- Holds a vending kiosk on a wall. It is fixed first, and the kiosk is then lowered onto it.
- Wall: timber studs at 406 mm centres, M8 fixings, whose place can be some millimetres out.
- Kiosk: four M6 hanging points on a rectangle 460 wide and 610 high, which is the datum. Its back stands 10 mm off the bracket's front, on a round spacer 25 across at each point, and the M8 heads must fit in that gap beside the spacers.
- The kiosk's upper air vents lie 197 to 241 above the rectangle's centre, from 53 left to 137 right of it, and need free air.
- Worst load, with the kiosk's door open: 250 N away from the wall and 350 N down at one upper point.
- Hidden behind a back 599 wide. Dry rooms, 500 a year.

Four hanging points and four wall fixings need metal only near the corners, so this is a flat frame, laser cut from 3 mm S235, 490 x 655 outside. The 450 x 565 window leaves the vents free and brings the mass from 7.6 kg down to about 1.6.

Wall fixings and hanging studs share the two horizontal bars, each 45 high. The fixings' slots are 24 x 9 at 406 centres, which lets an M8 shift 8 inward; outward, its 16 mm washer meets the stud's spacer after 27 - 12.5 - 8 = 6.5. A slot's middle lies 27 mm inboard of its hanging stud, so a fixing at its far end is 35 away, and that lever bends the bar: 250 x 35 = 8,750 N mm. Across the slot 36 mm of width remains, with a section modulus of 36 x 3² / 6 = 54 mm³, so the stress is 162 MPa against a yield of 235.

The hanging studs are self-clinching M6 in 6 mm holes, with 12 mm of metal to the slot's end and to the outer edge. The side strips only tie the bars together, and 20 mm is enough for them.

The part in build123d (millimetres):

```python
"""Wall bracket."""

from build123d import *

EDGE_BREAK, SMALL_HOLE = 0.2, 7.5  # blanks too large to tumble are brushed on both faces at the bench; small holes stay square
BRACKET_SIZE = (490, 655)
BRACKET_WINDOW = (450, 565)
BRACKET_T = 3
WALL_SLOT, WALL_PITCH = (24, 9), (406, 610)  # M8 fixings into studs at 16 inch centres
HANGER_PITCH = (460, 610)
CLINCH_M6 = 6


def break_edges(sheet, t, size):
    """Chamfers the cut edges on both faces of a sheet, t thick; size 0 leaves it as the laser cuts it. Round holes up to SMALL_HOLE across stay square."""
    if size:
        normals = {}
        for face in sheet.faces():
            for edge in face.edges():
                normals.setdefault(edge, []).append(face.normal_at(edge @ 0.5))
        square = [edge for edge, pair in normals.items() if abs(pair[0].dot(pair[-1])) < 0.01 and abs(edge.length - t) > 0.001]
        chamfer([edge for edge in square if not edge.is_closed or 2 * edge.radius > SMALL_HOLE], size)


edge_break = EDGE_BREAK

with BuildPart() as bracket:
    with BuildSketch():
        RectangleRounded(*BRACKET_SIZE, 10)
        RectangleRounded(*BRACKET_WINDOW, 20, mode=Mode.SUBTRACT)
        with GridLocations(*WALL_PITCH, 2, 2):
            SlotOverall(*WALL_SLOT, mode=Mode.SUBTRACT)
        with GridLocations(*HANGER_PITCH, 2, 2):
            Circle(CLINCH_M6 / 2, mode=Mode.SUBTRACT)
    extrude(amount=BRACKET_T)
    break_edges(bracket, BRACKET_T, edge_break)

result = bracket.part
```
